Two motor driver boards have to be carried in the side of a robot's frame, where students can see them and tighten their supply terminals without taking anything off.

Datum: x = 0 at the edge of the next panel forward, z = 0 at the frame's underside.

- Fixing faces: two horizontal rails, 20 mm high, centred at z = 10 and z = 230, with slots for M5 nuts.
- A cable run on the rear post begins at x = 69 and must stay clear.
- Boards: 54 x 70 mm, with holes 46 x 62 mm apart for M3. They stand 25 mm inside. The supply terminal faces outward, on the board's centre line, 27 mm from its middle towards one short end.
- Load: the boards and their leads, under 0.2 kg. Dry rooms.
- Ten a year.

Boards that must be seen from outside call for a clear sheet, and the load is tiny, so I take 3 mm acrylic. Laser cutting gives the outline and every hole in one pass.

The panel is 64 x 236 mm. It starts 2 mm from its neighbour and ends at x = 66, short of the cable run. Four 5.5 mm holes lie on the rails' centre lines, at x = 22 and 57.

The boards stand one above the other, centred at x = 35, z = 63 and 151, with 18 mm between them. The upper one is upside down, which puts the two supply terminals at the outer ends. A 22 x 6 mm slot in front of each terminal, at z = 36 and 178, lets a screwdriver through. Each board has four 3.4 mm holes for its standoffs' screws.

CAD program (build123d, mm):

```python
"""Bay panel, drawn flat: x is the brief's x + 124, y is the brief's z + 100, and z is the thickness."""

from build123d import *

SHEET = 3  # the panel's thickness
CLEAR = {3: 3.4, 4: 4.5, 5: 5.5}  # clearance holes, by thread
CSK_D = 6.8  # countersink for an M3 head
BAR = 20
UNDER_Z = 100
HIGH_Z = 340
BAY_PANEL, BAY_PANEL_SCREWS = (126, 190, 102, 338), [(x, z) for x in (146, 181) for z in (UNDER_Z + BAR / 2, HIGH_Z - BAR / 2)]
BOARD_EDGE = 4
DRIVER = (54, 70)
BAY_DRIVERS = [(159, 163), (159, 251)]
DRIVER_PLUGS = {"supply": (0, -27), "a": (-13, -15), "b": (13, -15), "signal": (0, 28)}  # all but the supply on the back
TERMINAL_SLOT = (22, 6)  # lets a screwdriver through the panel to a driver's supply terminal


def corners(size, at=(0, 0)):
    """The four screws of a board."""
    return [(at[0] + i * (size[0] / 2 - BOARD_EDGE), at[1] + j * (size[1] / 2 - BOARD_EDGE)) for i in (-1, 1) for j in (-1, 1)]


def sized(points, d):
    return [(x, y, d) for x, y in points]


def blank(span, holes=(), corner=1.5):
    """A rectangle (x0, x1, y0, y1) with round holes (x, y, d)."""
    x0, x1, y0, y1 = span
    with BuildSketch() as face:
        with Locations(((x0 + x1) / 2, (y0 + y1) / 2)):
            RectangleRounded(x1 - x0, y1 - y0, corner)
        for x, y, d in holes:
            with Locations((x, y)):
                Circle(d / 2, mode=Mode.SUBTRACT)
    return face.sketch


def plate(span, holes=(), thickness=SHEET, corner=1.5, sunk=()):
    """A flat plate on z = 0; sunk: M3 holes countersunk from the top."""
    face = blank(span, holes, corner)
    with BuildPart() as part:
        extrude(face, thickness)
        for x, y in sunk:
            with Locations((x, y, thickness)):
                CounterSinkHole(CLEAR[3] / 2, CSK_D / 2, counter_sink_angle=90)
    return part.part


def panel(span, screws, boards=(), others=()):
    return plate(span, sized(screws, CLEAR[5]) + [(*p, CLEAR[3]) for size, at in boards for p in corners(size, at)] + list(others))


span = BAY_PANEL
screws = BAY_PANEL_SCREWS
drivers = BAY_DRIVERS
ways_up = (1, -1)

sheet = panel(span, screws, [(DRIVER, at) for at in drivers])
with BuildPart() as part:
    add(sheet)
    with BuildSketch():
        with Locations([(x, z + way * DRIVER_PLUGS["supply"][1]) for (x, z), way in zip(drivers, ways_up)]):
            SlotOverall(*TERMINAL_SLOT)
    extrude(amount=SHEET, mode=Mode.SUBTRACT)

result = part.part
```
